Inside a 12 mm air cylinder, an 11.8 mm metal piston must come to rest softly 1.5 mm in front of each end cover, carrying 0.04 J with 85 N of air behind it and a peak below 500 N. From the cover's inner face as datum, there is an 8.2 mm hole with a 0.4 mm chamfer, widening to 9 mm at 0.75 mm depth, with a rod seal from 1.9 mm down; a 5.98 mm rod runs through the middle, and a 4.2 mm air port opens in the bore wall, centred 0.5 mm in front of the datum. Air must reach the resting piston at once, at -20 to 70 °C and in grease, and the yearly need is 8,000.

I need a stop that gives a few tenths and stays put without glue. Polyurethane of 95 Shore A, injection moulded, does both. The landing ring runs from 7.4 to 10 mm, about 30 mm² after the vents. I estimate 0.35 mm of squeeze, which makes the peak 2(0.04 J/0.35 mm + 85 N) = 400 N; this needs a test.

The foot has an 8.9 mm bead that snaps through the 8.2 mm hole, 0.35 mm a side, and ends 1.6 mm deep, 0.3 short of the rod seal. The rim tapers from 10.6 to 10 mm, so a ring of air at least 0.7 mm wide stays open under the port. Four radial vents, 1 mm wide and 0.3 deep, carry that air inward under the resting piston.

The model, in CadQuery:

```python
"""Bumper. Polyurethane, 95 Shore A. It covers the cover's inner face at z = 0, so the piston meets no metal, and its foot snaps into the gland.
Its vents let the air behind a piston that rests on it"""

import cadquery as cq

LEAD_IN = 0.3
EDGE = 0.15
SEAT_L = 7
BOSS_PROUD = 1.5
COVER_L = BOSS_PROUD + SEAT_L
GLAND_W = 3.15
GLAND_AT = 4.6
GLAND_LEAD = 0.4
GLAND_LIP_T = COVER_L - GLAND_AT - GLAND_W
BUMPER_D = 10.6
BUMPER_T = 1.5
BUMPER_FACE_D = 10  # its tapered rim leaves a ring of air under the port
BUMPER_FACE_BORE = 7.4
BUMPER_BORE = 6.6
BUMPER_NECK_D = 8.1
BUMPER_BEAD_D = 8.9
BUMPER_FOOT_L = 1.6
BUMPER_VENTS = 4
BUMPER_VENT_W = 1
BUMPER_VENT_DEPTH = 0.3


def turned(points):
    """The half section through points (radius, z)."""
    return cq.Workplane("XZ").polyline(points).close()


bore, neck, bead = BUMPER_BORE / 2, BUMPER_NECK_D / 2, BUMPER_BEAD_D / 2
section = turned([
    (bore, -BUMPER_FOOT_L), (neck - EDGE, -BUMPER_FOOT_L), (bead, -GLAND_LIP_T - LEAD_IN), (neck, -GLAND_LIP_T),
    (neck, -GLAND_LEAD), (neck + GLAND_LEAD, 0), (BUMPER_D / 2, 0), (BUMPER_FACE_D / 2, BUMPER_T),
    (BUMPER_FACE_BORE / 2, BUMPER_T), (bore, BUMPER_T + bore - BUMPER_FACE_BORE / 2),
])
bumper = (
    section.revolve(360, (0, 0, 0), (0, 1, 0))
    .faces(">Z").workplane(origin=(0, 0, BUMPER_T))
    .polarArray(BUMPER_D / 2, 0, 360, BUMPER_VENTS)
    .rect(BUMPER_D / 2, BUMPER_VENT_W)
    .cutBlind(-BUMPER_VENT_DEPTH)
)

result = bumper
```
